This part closes the blind end of a hydraulic cylinder and joins it to its pivot eye.

Distances run along the cylinder from the pin's axis:
- 27 mm: flat on the eye, 26 mm wide and 62 mm long; the eye itself is 60 mm in diameter
- 30 mm: reach toward the barrel of the jaw's lever and spacer, which turn on the same pin, 1 mm beyond the eye's ends
- 43 mm: end of the barrel, 80 mm bore and 92 mm outside, already honed when this part goes in
- 48 mm: where the retracting piston must stop; its nose, 58 mm in diameter and 20 mm long, leaves the oil port open
- 64 mm: centre of the oil port in the barrel's wall, 6 mm diameter, to be kept open

Oil at up to 280 bar pushes on it with 141 kN. With pressure on the rod's side, the barrel pulls away from it with 96 kN. Outside it is wet and gritty. One to a cylinder, 200 a year.

Everything about it is round except the eye's flat, so it is turned from bar in two chuckings. S355 welds to both neighbours.

A spigot of 79.9 mm enters the barrel by 5 mm. It centres the joint, backs the weld, and its end face is the piston's stop at 48 mm, well short of the port.

The rim matches the barrel's 92 mm and has a bevel 4 mm deep and 4 mm wide for the weld. Only the pull on the barrel loads this seam: 96,000 / (π × 88 × 4) = 87 MPa. In the grab, where the jaws meet before the piston reaches the end of its stroke, the oil's push goes straight through the base into the eye. Run right out off the grab, the cylinder puts that push on the seam too: 141,000 / (π × 88 × 4) = 128 MPa, still well below the 315 MPa at which S355 bar of this size yields.

On the eye's side a neck of 56 mm diameter stands out 5 mm. It sits on the flat and leaves space round the eye for its weld, away from the barrel's seam. The rim starts at 32 mm and so clears the lever and the spacer by 2 mm; the eye's weld must not stand out past the eye's ends, where they turn. Between neck and piston the disc is 16 mm thick.

The part in FreeCAD (millimetres):

```python
"""Cylinder base."""

import FreeCAD as App
import Part
from FreeCAD import Vector

WELD_GAP = 0.1
EYE_FLAT = 27
LEAD = 1  # lead-in chamfers
BORE = 80
BARREL_D = 92
NECK, BASE_BACK, BARREL_START, BASE_FACE, BASE_NECK_D = EYE_FLAT, 32, 43, 48, 56
BASE_PREP = (4, 4)  # weld bevel: depth, width


def turned(*points):
    """A piece turned about z from its half section, (diameter, z)."""
    section = [Vector(d / 2, 0, z) for d, z in points]
    face = Part.Face(Part.makePolygon(section + section[:1]))
    return face.revolve(Vector(0, 0, 0), Vector(0, 0, 1), 360)


result = turned(
    (0, NECK),
    (BASE_NECK_D, NECK),
    (BASE_NECK_D, BASE_BACK),
    (BARREL_D - 4 * LEAD, BASE_BACK),
    (BARREL_D, BASE_BACK + 2 * LEAD),
    (BARREL_D, BARREL_START - BASE_PREP[1]),
    (BARREL_D - 2 * BASE_PREP[0], BARREL_START),
    (BORE - WELD_GAP, BARREL_START),
    (BORE - WELD_GAP, BASE_FACE - LEAD),
    (BORE - WELD_GAP - 2 * LEAD, BASE_FACE),
    (0, BASE_FACE),
)
Part.show(result)
```
